- Job: carry the free end of a tilting extinguisher nozzle; a servo carries the other end. A set screw holds the carrier on the servo's shaft, so it can't move away from the bush.
- All sizes run outward from the nozzle's axis, along the tilt axis.
- A 10 mm steel pin is fixed in the nozzle's carrier and reaches out to 54 mm.
- The carrier is round, 25 mm in radius, and turns with the pin.
- The fixed bracket's cheek is 4 mm sheet, from 50 to 54 mm, with a reamed 13 mm hole.
- The carrier mustn't drift sideways by more than 0.5 mm.
- Motion is ±15°, slow and occasional. Load is half of 1.7 kg; with jolts and the hose, allow 50 N.
- Powder and damp get in, and nobody will grease it.
- 60 a year.

A short bush in the 4 mm cheek alone would leave 25 mm of bare pin, along which it could walk out of its hole, and only the set screw would keep the carrier from drifting toward the cheek. I make the bush long enough to fill that gap, so it is bearing and spacer in one.

It is turned from acetal rod, which runs dry on steel. The bore is 10.2 mm on the 10 mm pin. The body, 18 mm across, runs from 25.4 to 50 mm, so the carrier has 0.4 mm of side play. A 4 mm shank, 13.09 mm across, presses into the 13 mm hole with 0.09 mm of interference, and a 0.4 mm chamfer leads it in.

It needs no other fastening. The shoulder stops it going outward, and the carrier stops it long before the shank could leave the hole.

Only the 4 mm shank is backed by the cheek; the body hangs free on the pin. So I count the load on those 4 mm alone: 50 N makes 50 / (10 × 4) = 1.25 MPa, which is still little for acetal.

The model, in build123d:

```python
"""Aim bush."""

from typing import NamedTuple
from build123d import *

class Arc(NamedTuple):
    """A corner of a profile that is reached along an arc; a positive radius turns clockwise."""
    u: float
    v: float
    radius: float


WIDE_PRESS = 0.09
SHEET = 4
AIM_HALF = 50
BUSH_START = 25.4  # from the nozzle's axis; between the carrier and the cheek the bush can't walk out
AIM_BUSH = [(5.1, BUSH_START), (9, BUSH_START, 0.4), (9, AIM_HALF), (6.5 + WIDE_PRESS / 2, AIM_HALF), (6.5 + WIDE_PRESS / 2, AIM_HALF + SHEET, 0.4), (5.1, AIM_HALF + SHEET)]


def path(profile):
    """A closed profile as (u, v, radius) points. A corner (u, v, c) is chamfered by c."""
    points = []
    for before, corner, after in zip([profile[-1], *profile], profile, [*profile[1:], profile[0]]):
        if isinstance(corner, Arc):
            points.append(tuple(corner))
        elif len(corner) == 2:
            points.append((*corner, 0))
        else:
            here = Vector(*corner[:2])
            for other in (before, after):
                point = here + (Vector(*other[:2]) - here).normalized() * corner[2]
                points.append((point.X, point.Y, 0))
    return points


def outline(profile, plane=Plane.XY, radius=0):
    """The sketch of a closed profile, with all corners rounded if a radius is given."""
    points = path(profile)
    with BuildSketch(plane) as sketch:
        with BuildLine():
            for start, end in zip([points[-1], *points], points):
                if end[2]:
                    RadiusArc(start[:2], end[:2], end[2])
                else:
                    Line(start[:2], end[:2])
        make_face()
        if radius:
            fillet(sketch.vertices(), radius)
    return sketch.sketch


def turned(profile, mode=Mode.ADD):
    """Revolves a profile of (radius, z) about Z."""
    revolve(outline(profile, Plane.XZ), Axis.Z, mode=mode)


with BuildPart() as bush:
    turned(AIM_BUSH)

result = bush.part
```
